At the back of a robot's elbow, a coil spring of 42 mm outside diameter, full of hoses, leaves along the roll axis. This part anchors the spring to the housing, earths it, and keeps a bearing in place. The housing's rear face is the datum. It has M4 threads at 25 right, 40 up; 25 right, 40 down; and 25 left, 40 up of the axis. Walls of the housing stand round the face, 40 mm to each side of the axis and 48 below it. A 60 x 78 x 10 bearing lies flush in that face; its inner ring turns and its outer ring must not creep out. A loose clamp half, 19 mm wide, presses the spring from the left: its middle is 22 mm behind the face, it meets this part in the plane of the axis, its hollow is 20.25 mm deep from there, and two M4 screws pull it down 28 mm above and below. The spring pulls with up to 50 N. Annual need: 150.

One block can do all three jobs: a flange on the housing, half a clamp behind it, and a lid over the bearing. It is milled from 6061 plate, since 150 a year don't pay for a die, and it is left without anodising so that current passes from spring to housing.

The flange is 72 by 92 mm and 12 thick. A recess of 70 mm, 1 deep, clears the turning inner ring, while the face outside it holds the outer ring, mainly above and below the axis.

The half block stands only on the right of the axis and ends in its plane. The 42.5 mm bore runs on through the flange, so the spring is threaded through it without force; the other half does the squeezing, as the two together leave 41.5 mm for the spring's 42. The two M4 threads are 11 mm deep, nearly three diameters, so in aluminium they hold all that an M4 screw can pull; the spring's 50 N runs across them.

The model, in CadQuery:

```python
"""Clamp base. x runs forward along the roll axis, y to the left and z up; the housing's rear face lies at x = 76.
The heights in REAR_SCREWS count from the elbow's axis, 210 below the roll axis."""

import math
import cadquery as cq


def tapped(m, depth):
    """Threads, drawn at the major diameter; a blind one is drilled three pitches deeper."""
    core, floor = m - PITCH[m], -depth - 3 * PITCH[m]
    return (
        cq.Workplane("XY")
        .polyline([
            (0, floor - tip(core)), (core / 2, floor), (core / 2, -depth),
            (m / 2, -depth), (m / 2, 0.2), (0, 0.2),
        ])
        .close()
        .revolve(360, (0, 0, 0), (0, 1, 0))
    )


ELBOW_RISE = 210
PITCH = {2.5: 0.45, 3: 0.5, 4: 0.7, 5: 0.8, 6: 1, 8: 1.25, 10: 1.5, 12: 1.75}
CLEAR = {3: 3.4, 4: 4.5, 5: 5.5, 6: 6.6, 8: 9, 10: 11}
BARREL_REAR = 76
REAR_SCREWS = [(-25, ELBOW_RISE - 40), (-25, ELBOW_RISE + 40), (25, ELBOW_RISE + 40)]
SPRING_D = 42
GRIP_T = 19
GRIP_HALF = 35
GRIP_SCREWS = (-28, 28)
GRIP_BORE = SPRING_D + 0.5
REAR_GRIP_X, REAR_PLATE_X = 54, 64


def tip(d):
    """The height of a 140 degree drill point."""
    return d / 2 * math.tan(math.radians(20))


start = REAR_GRIP_X - GRIP_T / 2
end = BARREL_REAR

plate = (
    cq.Workplane("YZ", origin=(REAR_PLATE_X, 0, 0))
    .rect(72, 92)
    .extrude(end - REAR_PLATE_X)
    .edges("|X")
    .fillet(10)
    .faces(">X")
    .workplane(origin=(0, 0, 0))
    .pushPoints([(y, z - ELBOW_RISE) for y, z in REAR_SCREWS])
    .hole(CLEAR[4])
)

grip = (
    cq.Workplane("YZ", origin=(start, 0, 0))
    .center(-GRIP_HALF / 2, 0)
    .rect(GRIP_HALF, 2 * (GRIP_HALF - 2))
    .extrude(REAR_PLATE_X - start)
    .edges("|X and <Y")
    .fillet(6)
)

# The spring's bore with its lead-in, and the round recess in the rear face
lead = 0.5
bore = (
    cq.Workplane("XY")
    .polyline([
        (start - 0.2, 0),
        (start - 0.2, GRIP_BORE / 2 + lead + 0.2),
        (start + lead, GRIP_BORE / 2),
        (end - 1, GRIP_BORE / 2),
        (end - 1, 70 / 2),
        (end + 0.5, 70 / 2),
        (end + 0.5, 0),
    ])
    .close()
    .revolve(360, (0, 0, 0), (1, 0, 0))
)

result = plate.union(grip).cut(bore)
for z in GRIP_SCREWS:
    result = result.cut(tapped(4, 11).translate((REAR_GRIP_X, 0, z)))
```
